The base carries a robot arm on its stand and encloses the first joint. 200 a year. Heights are from the centre of its underside.

- Stand: six 18 mm posts with M8 threads on a 198 mm circle, the first at 30°. Those at 30° and 150° have 12 mm locating sleeves standing 4 mm up.
- Table round it: 222 mm hole.
- Joint axis: vertical, 20 mm toward −x. The split to the turning link, 126 mm across, is at 242.
- Joint unit, inserted from below: 110 mm collar, 90 mm body, 161 mm deep from the split with its plugs. Its front face lies 10.2 below the split, with eight M5 threads on a 101 circle, a 4 mm dowel at radius 50 and a 90 mm bearing ring 3.2 proud.
- Lip seal 70 × 80 × 5 at the split.
- M20 × 1.5 supply connector and M16 × 1.5 vent.
- Lid below: six M3 screws on a 168 circle.
- 200 N m of torque, 250 N m of tilt; IP61.

The body must shift from the stand's centre to a joint axis 20 mm away, and stay hollow for a unit that enters from below. A sand casting in A356 does this in one piece with one core, which leaves through the open underside.

The flange is 220 mm across, 1 mm clear of the table all round, and 13 mm thick for countersunk M8 heads. Above it a 172 mm barrel runs to 180 mm height, then a slanted cone leads to the 126 mm neck at 218. The walls are 6 mm, so the neck is 114 inside and passes the 110 collar with 2 mm each side. In the neck 250 N m gives 250 000 / 64 800 = 3.9 MPa; strength doesn't set the wall.

The nose is milled to 9.5 mm. Its 90.02 bore centres the joint on the proud bearing ring, and an 80 mm bore above takes the seal. M5 screws go in countersunk from above, under the turning link. Connector and vent are threaded straight into the barrel. On the bare round barrel they would miss IP61: the connector's flat 24 mm shoulder would stand off 0.84 mm at its sides, and the vent's 18 mm shoulder 0.47 mm. So each thread has a milled flat round it, on which the shoulder seals: 26 mm across and 1 mm deep for the connector, 20 mm across and 0.6 mm deep for the vent. That leaves 5 and 5.4 mm of wall, over three turns of each thread.

The model, in FreeCAD:

```python
"""Base."""

import math

import FreeCAD as App
import Part
from FreeCAD import Vector


class Hole:
    """A hole's place, its way into the metal and its sizes."""

    def __init__(self, at, along, d, depth, through=False, tap=0, thread=0, sink=0):
        self.at, self.along, self.d, self.depth, self.through = Vector(at), Vector(along), d, depth, through
        self.tap, self.thread, self.sink = tap, thread, sink


PITCH = {2.5: 0.45, 3: 0.5, 4: 0.7, 5: 0.8, 6: 1, 8: 1.25, 10: 1.5, 16: 2}
TAP_DRILL = {2.5: 2.05, 3: 2.5, 4: 3.3, 5: 4.2, 6: 5, 8: 6.8, 10: 8.5, 16: 14}
CLEARANCE = {2.5: 2.9, 3: 3.4, 4: 4.5, 5: 5.5, 6: 6.6, 8: 9, 10: 11}
SUNK_HEAD = 2.24  # ISO 10642 head, in thread diameters
sunk_below = 0.1  # a countersunk head lies this far under a flat face
lead_in = 0.5  # chamfer on bores, spigots and seats
dowel_play = 0.05  # of the one dowel that clocks a piloted part
stand_circle = 198
stand_bolts = 6
gap = 0.5  # each side of a joint's split
base_flange_d = 220
base_flange_t = 13
base_d, base_wall, base_barrel, base_neck, base_h, base_offset, base_blend = 172, 6, 180, 218, 242, 20, 12
plug_z, port_z, port_angle = 69, 151, -15
plug_flat, port_flat = (26, 1), (20, 0.6)  # across and deep; milled into the round barrel, for the shoulders of connector and vent
base_lid_circle = 168
sleeve_d, sleeve_l = 12, 8  # two locating sleeves round the base's screws
base_neck_d = 126  # as the turning link


class BASE_JOINT:
    """The sizes of the joint that the nose is cut to: z = 0 is the split, the motor lies below."""

    front_d, case_z, race_z, dowel = 110, -10, -7, 4
    race, seal = (60, 90, 13), (70, 80, 5)  # bore, outside, width
    nose_screws = (8, 5, 20, 101)  # how many, size, length, circle


def polar(r, angle, z=0):
    return Vector(r * math.cos(math.radians(angle)), r * math.sin(math.radians(angle)), z)


def spaced(count, start=0):
    return [start + 360 * k / count for k in range(count)]


def hole(at, along, d, depth, through=False, **more):
    """A drilled hole; depth is that of its full diameter."""
    return Hole(at, along, d, depth, through, **more)


def tapped(at, along, size, thread, through=False, pitch=0):
    step = pitch or PITCH[size]
    return hole(at, along, size - pitch if pitch else TAP_DRILL[size], thread if through else thread + 3 * step, through, tap=size, thread=thread)


def sunk(at, along, size, depth, below=sunk_below):
    return hole(at, along, CLEARANCE[size], depth, True, sink=SUNK_HEAD * size + 2 * below)


def moved(holes, offset):
    return [Hole(h.at + offset, h.along, h.d, h.depth, h.through, h.tap, h.thread, h.sink) for h in holes]


def revolved(points):
    corners = [Vector(x, 0, z) for x, z in points]
    face = Part.Face(Part.makePolygon(corners + corners[:1]))
    return face.revolve(Vector(0, 0, 0), Vector(0, 0, 1), 360)


def cut_holes(shape, holes):
    cutters = []
    for h in holes:
        r, mouth = h.d / 2, (h.sink or h.tap or h.d) / 2
        side = [(mouth, -0.6)]
        if h.sink:
            side += [(mouth, 0), (r, mouth - r)]
        if h.tap and not h.through:
            side += [(mouth, h.thread), (r, h.thread)]
        side += [(h.tap / 2 or r, h.depth), (0, h.depth)] if h.through else [(r, h.depth), (0, h.depth + 0.6 * r)]
        cutter = revolved([(0, -0.6), *side])
        cutter.Placement = App.Placement(h.at, App.Rotation(Vector(0, 0, 1), h.along))
        cutters.append(cutter)
    return shape.cut(cutters)


def turned(profile):
    """A turned solid, from rows of diameter and z."""
    return revolved([(d / 2, z) for d, z in profile])


def screw_points(row, z, first=0):
    count, _, _, circle = row
    return [polar(circle / 2, a, z) for a in spaced(count, first * 360 / count)]


def nose_points(j, z):
    return screw_points(j.nose_screws, z, 0.5)


def nose_dowel(j, z):
    return polar(j.nose_screws[3] / 2 - 0.5, 180, z)


def nose_cut(j):
    """Seats of the seal, of the roller bearing's outer ring and of the cartridge."""
    back = j.case_z - 3
    return [(0, 0), (j.seal[1] + 2 * (lead_in + gap), 0), (j.seal[1], -gap - lead_in), (j.seal[1], j.race_z), (j.race[1] + 0.02, j.race_z), (j.race[1] + 0.02, j.case_z),
            (j.front_d + 1, j.case_z), (j.front_d + 1, back), (0, back)]


def nose_holes(j):
    thick = -gap - j.case_z
    return [*(sunk(at, (0, 0, -1), j.nose_screws[1], thick) for at in nose_points(j, -gap)),
            hole(nose_dowel(j, -gap), (0, 0, -1), j.dowel + dowel_play, thick, True)]


def nose_inside(j):
    """The cast inner face of a nose."""
    return j.case_z - 2


def base_body(inset, bottom, top):
    """The barrel, and the slanted cone to the neck that stands off its middle."""
    barrel, neck, lower = base_d / 2 - inset, base_neck_d / 2 - inset, inset / 2
    barrel_top = Vector(0, 0, base_barrel - lower)
    neck_foot = Vector(-base_offset, 0, base_neck - lower)
    body = Part.makeCylinder(barrel, barrel_top.z - bottom, Vector(0, 0, bottom))
    cone = Part.makeLoft([Part.Wire(Part.makeCircle(barrel, barrel_top)), Part.Wire(Part.makeCircle(neck, neck_foot))], True)
    body = body.fuse(cone).fuse(Part.makeCylinder(neck, top - neck_foot.z, neck_foot))
    rings = [e for e in body.Edges if e.BoundBox.ZLength < 1 and bottom + 1 < e.CenterOfMass.z < top - 1]
    return body.makeFillet(base_blend, rings)


def base_flange_profile():
    """Its top slopes for the mould's draft."""
    return [(0, 0), (base_flange_d, 0), (base_flange_d, base_flange_t - 0.5), (base_d + 4, base_flange_t + 0.5),
            (base_d - 2, base_flange_t + 3.5), (0, base_flange_t + 3.5)]


base_nose = Vector(-base_offset, 0, base_h)
base_room_top = base_h + nose_inside(BASE_JOINT)
BASE_LID_SCREWS = [polar(base_lid_circle / 2, a) for a in spaced(6)]
SLEEVES = [polar(stand_circle / 2, a) for a in (30, 150)]


def base_holes():
    return [*moved(nose_holes(BASE_JOINT), base_nose),
            *(sunk(polar(stand_circle / 2, a, base_flange_t), (0, 0, -1), 8, base_flange_t, 0.5) for a in spaced(stand_bolts, 30)),
            tapped((base_d / 2, 0, plug_z), (-1, 0, 0), 20, base_wall + 1, True, 1.5),
            tapped(polar(base_d / 2, port_angle, port_z), polar(-1, port_angle), 16, base_wall + 1, True, 1.5),
            hole((base_d / 2, 0, plug_z), (-1, 0, 0), *plug_flat, True),  # True gives a flat floor
            hole(polar(base_d / 2, port_angle, port_z), polar(-1, port_angle), *port_flat, True),
            *(tapped(at, (0, 0, 1), 3, 8) for at in BASE_LID_SCREWS),
            *(hole(at, (0, 0, 1), sleeve_d + dowel_play, sleeve_l / 2 + 0.7) for at in SLEEVES)]


part = turned(base_flange_profile()).fuse(base_body(0, 0, base_h - gap)).removeSplitter()
part = part.cut(base_body(base_wall, 0, base_room_top))
part = part.cut(turned(nose_cut(BASE_JOINT)).translated(base_nose))
part = cut_holes(part, base_holes())

result = part.removeSplitter()
Part.show(result)
```
